When a sampling needle draws liquid from a capped vial, air has to get in. This part pierces the septum first and lets the sampling needle, 0.7 mm across, pass through it.

Datum: the underside of the sprung bar that carries it. The bar is 5 mm thick, with a 1.65 mm bore countersunk at 90 degrees to 3.6 mm on top. Below the bar the part slides in a 2 mm bore in a guide foot. When the bar has stopped, the foot's lower face is 10 mm below datum and the septum's underside 11 mm below. At rest the foot's face is 18 mm below datum, and the point must stay inside it.

The spring gives way at 7 N. Solvents: water, alcohols, acetonitrile. The bar's top stays dry. Quantity: 200 a year.

A plain tube does all of this: 1.6 mm outside, 1.0 mm inside, in 316 stainless for the solvents. Round the 0.7 mm needle it leaves 0.15 mm all round, or 0.40 mm² for air. Piercing at 7 N puts 7/1.23 = 6 MPa on the section.

The end is cut at 30 degrees to the axis, so it slits the septum from one side. The point reaches 15.9 mm below the bar, which is 2.1 mm inside the foot at rest. The bevel's heel is at 13.1 mm, 2.1 mm past the septum's underside, so the whole opening lies in the vial.

At the top the tube ends 1 mm below the bar's upper face, at the bottom of the countersink, which leaves a well for brazing. The tube's mouth lies open in that well, so a graphite pin must fill the bore until the filler has set, or filler can run in and block it. Tube sawn to 19.9 mm with one mitred end needs no other forming.

The model, in FreeCAD:

```python
"""Vent needle, point down. The underside of the bar, the brief's datum, is at z = -72."""

import FreeCAD as App
import Part
from FreeCAD import Vector

VENT_D = 1.6
VENT_TIP = -86.5
VENT_BEVEL = 60
VENT_BAR_Z = -72
VENT_BAR_H = 5


def tube(d, bore, start, end):
    outer = Part.makeCylinder(d / 2, end - start, Vector(0, 0, start))
    inner = Part.makeCylinder(bore / 2, end - start, Vector(0, 0, start))
    return outer.cut(inner)


needle = tube(VENT_D, 1, VENT_TIP - 3, VENT_BAR_Z + VENT_BAR_H - 1)

# The top of this block is the bevel, through the axis at VENT_TIP
bevel = Part.makeBox(10, 10, 10, Vector(-5, -5, -10))
bevel.rotate(Vector(0, 0, 0), Vector(0, 1, 0), -VENT_BEVEL)
bevel.translate(Vector(0, 0, VENT_TIP))

result = needle.cut(bevel)
Part.show(result)
```
